- Central frame of a 40 x 20 mm servo. Heights run from the servo's bottom face, x from its centre towards the motor.
- Covers seat at 2.7 and 24.4, on M2 screws at 34.5 x 15.7; seals fill 3.3–3.8 and 23.3–23.8, 0.7 wide.
- Motor at x 8.4: Ø17 x 18, front face at 21.2, pilot Ø6 x 1, pinion Ø4.4 up to 26.1.
- Ø2 m6 gear pins at x 0 and 8.4. First gear: Ø13.6, 24.75–25.95, at x 0, meshing with the motor pinion. Above the motor turns a bell: bore 7.4, open at 26.35, bush end at 28.65.
- Output at x −10: bearing 5 x 8 x 2 from 28.05. Its 30° lug (radius 4.3–6.3, down to 26.45) must stop at ±100° from +x under 0.58 N·m.
- Potentiometer below it: Ø11.5, bush Ø5 x 1.2, shaft Ø3, M1.6 screws at x ±6.6 from its axis.
- Board top at 4.7; lead exits at x −20, height 5.45, through a rubber grommet: free neck 6.6 wide, 3.8–7.3 high, to be squeezed 0.2 at the sides and top.
- Outdoors; 2,000 a year.

The lower seats of the whole train belong in one piece, so I mill it from 6061-T6 and cut the deck, bearing post, stop ribs and both pin seats in one clamping. The aluminium also carries away the motor's heat.

The deck is 3.2 mm thick and grips the centre pin over 2.2 mm. The second pin stands above the motor pinion, so a Ø6.9 bridge with a 2.3 mm roof holds it. The bridge is open towards x 0, which lets the first gear slide in from the side.

Two ribs, 3 mm thick, brace the post and meet the lug on radial faces. At stall that is 109 N on 2 x 1.3 mm, or 42 MPa. The post is bored 3.2 mm for the potentiometer shaft, which leaves a 0.9 mm wall inside the bearing.

The motor seat is Ø17.1, with room for glue, and the reamed pilot bore centres it. Steps 0.7 mm inside the outline carry the seals and locate the covers. The board rests against a ledge at 4.7.

The part in FreeCAD (millimetres):

```python
"""Middle body."""

import FreeCAD as App
import Part
from FreeCAD import Vector
from math import cos, hypot, radians, sin, tan

CASE_L = 40
CASE_W = 20
END_R, CORNER_R = 50, 2
LOWER_SEAM_Z, UPPER_SEAM_Z, SEAM_GAP = 3.3, 23.3, 0.5
SEAL_W = 0.7
STEP_H = 0.6
STEP_LEAD = 0.15
BODY_Z, COVER_Z = LOWER_SEAM_Z + SEAM_GAP, UPPER_SEAM_Z + SEAM_GAP
RIM_Z, DECK_Z = LOWER_SEAM_Z - STEP_H, COVER_Z + STEP_H
BLEND = 0.2
LEAD_IN, FINE_LEAD = 0.3, 0.1  # at the mouths of seats, and beside narrow thrust faces
SCREW_X, SCREW_Y = 34.5, 15.7
SCREW_D = 2
SCREW_PITCH = 0.4
THREAD_DEPTH = 5.3
TAP_HOLE_DEPTH = 6.2


class Gear:
    """Involute spur teeth, 20 degrees."""

    def __init__(self, module, teeth, shift):
        self.pitch_d = module * teeth
        self.tip_d = self.pitch_d + 2 * module * (1 + shift)


MOTOR_PINION, WHEEL_1 = Gear(0.3, 12, 0.3), Gear(0.3, 44, -0.3)
PINION_3, OUTPUT_WHEEL = Gear(0.5, 11, 0.35), Gear(0.5, 29, -0.35)
OUTPUT_X = -(PINION_3.pitch_d + OUTPUT_WHEEL.pitch_d) / 2
MOTOR_X = (MOTOR_PINION.pitch_d + WHEEL_1.pitch_d) / 2
WHEEL_1_W = 1.2
WHEEL_2_W = 1.4
WHEEL_3_W = 2.2
OUTPUT_W = 3.5
PINION_3_W = 3.9
END_PLAY = 0.05
THRUST_H = 0.3
WHEEL_GAP = 0.4
OUTPUT_GAP = 0.5
WHEEL_1_Z = DECK_Z + END_PLAY + THRUST_H
PINION_1_Z = WHEEL_1_Z + WHEEL_1_W
WHEEL_2_Z = PINION_1_Z + WHEEL_GAP
PINION_3_Z = WHEEL_2_Z + WHEEL_2_W + WHEEL_GAP
WHEEL_3_Z = PINION_3_Z + PINION_3_W
TRAIN_TOP_Z = WHEEL_3_Z + WHEEL_3_W
OUTPUT_Z = WHEEL_3_Z - OUTPUT_GAP - OUTPUT_W
CENTRE_PIN_L = 14
OUTER_PIN_L = 9.5
PIN_PRESS_D = 2
PIN_DRILL_D = 1.8
REAM_SHORT = 0.5
PIN_TOP_Z = 36.2
CENTRE_PIN_Z, OUTER_PIN_Z = PIN_TOP_Z - CENTRE_PIN_L, PIN_TOP_Z - OUTER_PIN_L
BUSH_L = 5.6
BRIDGE_D, BRIDGE_ROOM_D, BRIDGE_ROOF_Z = 6.9, 5.1, 26.3
BRIDGE_TOP_Z = TRAIN_TOP_Z - BUSH_L - END_PLAY
WINDOW_X = WHEEL_1.tip_d / 2 + LEAD_IN
LOWER_BEARING = (5, 8, 2)
BEARING_PLAY = 0.005
POST_D = 5.8
POST_TOP_Z = OUTPUT_Z + LOWER_BEARING[2]
TRAVEL = 100
LUG_ANGLE = 30
RIB_R, RIB_T, RIB_FILLET, RIB_EDGE = 7.2, 3, 1.6, 0.5
RIB_ANGLE, RIB_TOP_Z = TRAVEL + LUG_ANGLE / 2, OUTPUT_Z - THRUST_H
ROOM_L, ROOM_W, ROOM_CORNER, ROOM_R = 37, 17.2, 4.7, 2.2
ROOF_Z = 21.2
LEDGE_W = 0.6
SEAT_WALL = 1
BOARD_ROOM_X = 1.5
MOTOR_SEAT_D = 17.1
MOTOR_PILOT_D, MOTOR_PILOT_H, MOTOR_PILOT_PLAY, MOTOR_PILOT_DRILL_D = 6, 1, 0.02, 5.8
MOTOR_PILOT_SEAT_Z = ROOF_Z + MOTOR_PILOT_H + LEAD_IN
POT_BUSH_D = 5
POT_BUSH_H = 1.2
POT_BUSH_PLAY = 0.1
POT_SHAFT_HOLE_D = 3.2
POT_LUG_X = 6.6
POT_SCREW_D = 1.6
BOARD_Z = 3.7
BOARD_T = 1
LEDGE_Z = BOARD_Z + BOARD_T
WIRE_D = 1.5
LEAD_Z = LEDGE_Z + WIRE_D / 2
NOTCH_W, NOTCH_Z = 6.2, 2 * LEAD_Z - BODY_Z
DRILL_POINT = 118
UP = Vector(0, 0, 1)


def polar(r, angle):
    return r * cos(radians(angle)), r * sin(radians(angle))


def rim(part, z):
    """The edges of a part that lie at one height."""
    return [e for e in part.Edges if abs(e.CenterOfMass.z - z) < 1e-5]


def uprights(prism):
    """The edges that join the two ends of a prism."""
    return [e for e in prism.Edges if e.BoundBox.ZLength > 1]


def cylinder(d, x, z, top_z):
    return Part.makeCylinder(d / 2, top_z - z, Vector(x, 0, z))


def prism(corners, z, top_z):
    points = [Vector(x, y, z) for x, y in corners]
    return Part.Face(Part.makePolygon(points + points[:1])).extrude(UP * (top_z - z))


def case_block(z, top_z, inset=0):
    """Straight sides, bowed ends and round corners."""
    width = CASE_W - 2 * inset
    block = Part.makeBox(2 * CASE_L, width, top_z - z, Vector(-CASE_L, -width / 2, z))
    bow = cylinder(2 * (END_R - inset), END_R - CASE_L / 2, z, top_z)
    block = block.common(bow).common(bow.rotated(Vector(), UP, 180))
    return block.makeFillet(CORNER_R - inset, uprights(block))


def stop_ribs():
    """The bearing post with a rib to each side, about the output's axis; the lug meets the ribs' radial faces."""
    far = 2 * RIB_R
    apex = -RIB_T / sin(radians(RIB_ANGLE))
    x, y = polar(far, RIB_ANGLE)
    ribs = prism([(0, 0), (x, y), (x + apex, y), (apex, 0), (x + apex, -y), (x, -y)], DECK_Z, RIB_TOP_Z)
    ribs = ribs.common(cylinder(2 * RIB_R, 0, DECK_Z, RIB_TOP_Z))
    post = cylinder(POST_D, 0, DECK_Z, RIB_TOP_Z).rotated(Vector(), UP, 180)
    ribs = ribs.fuse(post).removeSplitter()
    ribs = ribs.makeFillet(RIB_EDGE, [e for e in uprights(ribs)
                                      if abs(hypot(e.CenterOfMass.x, e.CenterOfMass.y) - RIB_R) < 1e-4])
    return ribs.makeFillet(RIB_FILLET, [e for e in uprights(ribs) if e.CenterOfMass.x < 0
                                        and hypot(e.CenterOfMass.x, e.CenterOfMass.y) < RIB_R / 2])


def room(end_x, top_z, inset=0):
    """The inside of the case up to end_x, clear of the screws in its corners."""
    x, y, corner = ROOM_L / 2, ROOM_W / 2 - inset, ROOM_CORNER - inset
    return prism([(end_x, -y), (end_x, y), (corner - x, y), (-x, y - corner),
                  (-x, corner - y), (corner - x, -y)], RIM_Z, top_z)


def board_room():
    space = room(BOARD_ROOM_X, LEDGE_Z)
    return space.makeFillet(ROOM_R, uprights(space))


def electronics_room():
    """Above the board's ledge, up to the wall that hugs the motor."""
    space = room(MOTOR_X, ROOF_Z, LEDGE_W)
    space = space.cut(cylinder(MOTOR_SEAT_D + 2 * SEAT_WALL, MOTOR_X, RIM_Z, ROOF_Z))
    return space.makeFillet(ROOM_R, uprights(space))


def tapped_hole(d, pitch, thread_depth, depth):
    """A blind hole down from z = 0, ending in the drill's point."""
    drill_d = d - pitch
    point = drill_d / 2 / tan(radians(DRILL_POINT / 2))
    thread = cylinder(d, 0, -thread_depth, 0)
    drill = cylinder(drill_d, 0, -depth, 0)
    tip = Part.makeCone(0, drill_d / 2, point, Vector(0, 0, -depth - point))
    return thread.fuse(drill).fuse(tip).removeSplitter()


def make_middle_body():
    screw_hole = tapped_hole(SCREW_D, SCREW_PITCH, THREAD_DEPTH, TAP_HOLE_DEPTH)
    # Pin bridge, with the window that gear 1 slides into from the side
    bridge = cylinder(BRIDGE_D, MOTOR_X, DECK_Z, BRIDGE_TOP_Z)
    bridge = bridge.makeChamfer(BLEND, rim(bridge, BRIDGE_TOP_Z))
    bridge = bridge.cut(Part.makeBox(BRIDGE_D, 2 * BRIDGE_D, BRIDGE_ROOF_Z - DECK_Z,
                                     Vector(WINDOW_X - BRIDGE_D, -BRIDGE_D, DECK_Z)))
    body = case_block(BODY_Z, UPPER_SEAM_Z)
    # Locating steps, which carry the seals
    steps = case_block(RIM_Z, DECK_Z, SEAL_W)
    steps = steps.makeChamfer(STEP_LEAD, rim(steps, RIM_Z) + rim(steps, DECK_Z))
    body = body.fuse(steps)
    # Stop ribs and the post of the lower bearing
    body = body.fuse(stop_ribs().translated(Vector(OUTPUT_X, 0, 0)))
    post = cylinder(POST_D, OUTPUT_X, RIB_TOP_Z, OUTPUT_Z).rotated(Vector(OUTPUT_X, 0, 0), UP, 180)
    journal = cylinder(LOWER_BEARING[0] - BEARING_PLAY, OUTPUT_X, RIB_TOP_Z, POST_TOP_Z)
    journal = journal.makeChamfer(BLEND, rim(journal, POST_TOP_Z))
    body = body.fuse(post).fuse(journal).fuse(bridge).removeSplitter()
    # Motor seat, pilot seat and the room for the pinion
    for d, z in ((MOTOR_SEAT_D, ROOF_Z), (MOTOR_PILOT_D + MOTOR_PILOT_PLAY, MOTOR_PILOT_SEAT_Z),
                 (MOTOR_PILOT_DRILL_D, MOTOR_PILOT_SEAT_Z + REAM_SHORT), (BRIDGE_ROOM_D, BRIDGE_ROOF_Z)):
        body = body.cut(cylinder(d, MOTOR_X, RIM_Z, z))
    body = body.cut(Part.makeCone(MOTOR_SEAT_D / 2 + BLEND, MOTOR_SEAT_D / 2, BLEND, Vector(MOTOR_X, 0, RIM_Z)))
    # Rooms for board and potentiometer, and the notch for the grommet
    body = body.cut(board_room()).cut(electronics_room())
    notch_l = CASE_L - ROOM_L + ROOM_R
    body = body.cut(Part.makeBox(notch_l, NOTCH_W, NOTCH_Z, Vector(-CASE_L / 2 - notch_l / 2, -NOTCH_W / 2, 0)))
    # Holes in the deck
    body = body.cut(cylinder(POT_SHAFT_HOLE_D, OUTPUT_X, ROOF_Z, POST_TOP_Z))
    body = body.cut(cylinder(POT_BUSH_D + POT_BUSH_PLAY, OUTPUT_X, ROOF_Z, ROOF_Z + POT_BUSH_H + BLEND))
    for x in (-POT_LUG_X, POT_LUG_X):
        body = body.cut(cylinder(POT_SCREW_D, OUTPUT_X + x, ROOF_Z, DECK_Z))
    for x, z, mouth_z in ((0, CENTRE_PIN_Z, DECK_Z), (MOTOR_X, OUTER_PIN_Z, BRIDGE_TOP_Z)):
        body = body.cut(cylinder(PIN_PRESS_D, x, z, z + OUTER_PIN_L))
        body = body.cut(cylinder(PIN_DRILL_D, x, z - REAM_SHORT, z))
        body = body.cut(Part.makeCone(PIN_PRESS_D / 2, PIN_PRESS_D / 2 + FINE_LEAD, FINE_LEAD,
                                      Vector(x, 0, mouth_z - FINE_LEAD)))
    # M2 threads for both covers
    for hole, z in ((screw_hole, DECK_Z), (screw_hole.rotated(Vector(), Vector(1, 0, 0), 180), RIM_Z)):
        for x in (-SCREW_X / 2, SCREW_X / 2):
            for y in (-SCREW_Y / 2, SCREW_Y / 2):
                body = body.cut(hole.translated(Vector(x, y, z)))
    return body.removeSplitter()


result = make_middle_body()
Part.show(result)
```
